Splash water and dust must stay out of a robot's foot where a flat cover plate closes it from below. The plate is screwed down until it touches metal; this part seals just inside that contact.

- Its room is a round step in the foot: 100 mm inside diameter, open to the foot's hollow, 107 outside diameter, 1.0 deep.
- The flat cover plate closes the step.
- It must seal at IP54 with light pressure, as four M3 screws on a 112 circle hold the plate.
- The plate comes off now and then for service.
- 4,000 a year.

Four small screws can't squeeze solid rubber evenly round a 100 mm opening, so I use soft foam. Its cells must be closed, as open ones would soak up splash water and let it through. It is 1.5 mm thick and the closed step is 1.0 deep, so it is squeezed by a third. Because the plate stops on metal, that squeeze is the same however hard the screws are turned.

The ring is 100.4 mm inside and 106.6 outside. That leaves 0.2 mm on each side, so it drops into the step without folding and doesn't hang into the hollow. The 3.1 mm that remain are the sealing width.

A flat ring of one thickness comes straight off a cutting die from foam sheet.

The part in OpenSCAD (millimetres):

```openscad
// Foot gasket.

$fn = 192;

FOOT_BORE = 50;
FOOT_GASKET = 1.5;  // the cover's gasket
GASKET_STEP = 53.5;  // radius of its step

eps = 0.01;

inner = FOOT_BORE + 0.2;
outer = GASKET_STEP - 0.2;

module ring(inner, outer, height) {
    difference() {
        cylinder(r = outer, h = height);
        translate([0, 0, -eps])
            cylinder(r = inner, h = height + 2 * eps);
    }
}

ring(inner, outer, FOOT_GASKET);
```
